We need an upright that carries conductors beside the core of a 315 kVA dry-type mine transformer. Eight stand in each unit, 2,400 a year, and one pattern must serve every position.

It bridges two earthed steel bosses of 20 mm diameter, tapped M10, 720 mm apart. Heights above the lower boss, all on one upright line and all for M8 bolts:
- copper bar cleats: 231, 335 and 439 mm
- side arms: 381, 409, 641 and 669 mm
- arms for the low-voltage tails: 381 and 515 mm

The bars lie in a plane 20 mm outside the bosses' faces. Insulated 6 kV leads are lashed to other posts.

In a short circuit, bars 52 mm apart push on each other along the post. At a peak of 9.7 kA that is 2 × 10⁻⁷ × 9,700² / 0.052 = 360 N/m, and posts are up to 405 mm apart. Dew can form in the tank, and the windings nearby may reach about 160 °C.

The post holds live conductors off earthed steel, so it has to be an insulator. Dew may wet it, so the paths over its surface count. The lowest bar, 25 mm wide, has its middle 205 mm above that of the lower boss, which leaves 205 − 12.5 − 10 = 182 mm of laminate between them. The highest 6 kV lead, 8 mm thick, passes 123 mm below the middle of the upper boss, which leaves 123 − 4 − 10 = 109 mm, and the lead has its own 10 kV insulation besides. The shortest path is from bar to bar: the 9 mm hole of a steel cleat bolt lies between them, which leaves 52 − 25 − 9 = 18 mm for 693 V. It is straight and flat, so I saw it from a strip of G10 laminate and drill it. No mould or special tool is needed for 2,400 a year.

It is 770 mm long, which leaves 25 mm beyond each M10 bolt. The 20 mm thickness brings the outer face level with the bars. At 40 mm wide, 14.5 mm of laminate remains on each side of an 11 mm hole.

All eight 9 mm holes are drilled in every post, although no position uses them all. That leaves one part to make and stock, and it can't be fitted in the wrong place. It can be bolted on upside down, though, and then its M8 holes miss their mates, so the top end gets a paint mark.

Strength is no concern. A fault puts about 360 × 0.405 = 146 N on a cleat bolt, or 146 / (8 × 20) = 0.9 MPa on the hole. Heat is the open point: G10 is at risk beside these windings, and the heat run may call for a hotter grade.

The part in build123d (millimetres):

```python
"""Lead post. y runs up it from midway between the bosses, so the lower boss is at y = -360; z = 0 is the face that lies on the bosses."""

from build123d import *

SADDLE_Z = 170
RAIL_T = 20
CORE_STEPS = [(180, 30), (160, 51), (135, 66), (100, 81), (60, 90)]  # width of the sheets, and how far their packet reaches from the middle
LIMB_PITCH = 410
WINDOW_H = 540
FOOT_T = 16
FOOT_PAD_T = 4
BAR_FIRST_Z = 765
BAR_PITCH = 52
TERMINAL_X = 22.5
LEAD_POST_W = 40
LEAD_POST_T = 20
LEAD_POST_END = 25
LEAD_ARM_Z = 955
LOW_ARM_Z = 695
LEAD_ARM_BOLTS = 28
TAIL_ARM_Z = 815
CLEAR = {4: 4.5, 5: 5.5, 8: 9, 10: 11, 12: 14, 16: 18}
LIMB_XS = (-LIMB_PITCH, 0, LIMB_PITCH)
YOKE_H = CORE_STEPS[0][0]
YOKE_Z = (WINDOW_H + YOKE_H) / 2  # from the middle of the core
FOOT_Z = SADDLE_Z + RAIL_T
CORE_Z = FOOT_Z + FOOT_T + FOOT_PAD_T + YOKE_H / 2 + YOKE_Z
BAR_XS = [x + side * TERMINAL_X for x in LIMB_XS for side in (-1, 1)]
BAR_ZS = [BAR_FIRST_Z - k * BAR_PITCH for k in range(len(BAR_XS))]
CLEAT_ZS = [z - BAR_PITCH / 2 for z in BAR_ZS[::2]]
LEAD_ARM_ZS, LOW_ARM_ZS = ([arm - LEAD_ARM_BOLTS / 2, arm + LEAD_ARM_BOLTS / 2] for arm in (LEAD_ARM_Z, LOW_ARM_Z))
ON = (Align.CENTER, Align.CENTER, Align.MIN)
YOKE_HOLES = [(0, -YOKE_Z), (0, YOKE_Z)]  # for the M10 bolts into the two bosses
CLEAT_HOLES = [(0, z - CORE_Z) for z in (*CLEAT_ZS, *LEAD_ARM_ZS, *LOW_ARM_ZS, TAIL_ARM_Z)]


def plate(length, width, thickness, holes=(), d=0, corner=0):
    with BuildPart() as piece:
        Box(length, width, thickness, align=ON)
        if corner:
            fillet(piece.edges().filter_by(Axis.Z), corner)
        if holes:
            with Locations(*holes):
                Hole(d / 2)
    return piece.part


with BuildPart() as post:
    add(plate(LEAD_POST_W, 2 * (YOKE_Z + LEAD_POST_END), LEAD_POST_T, YOKE_HOLES, CLEAR[10]))
    with Locations(*CLEAT_HOLES):
        Hole(CLEAR[8] / 2)

result = post.part
```
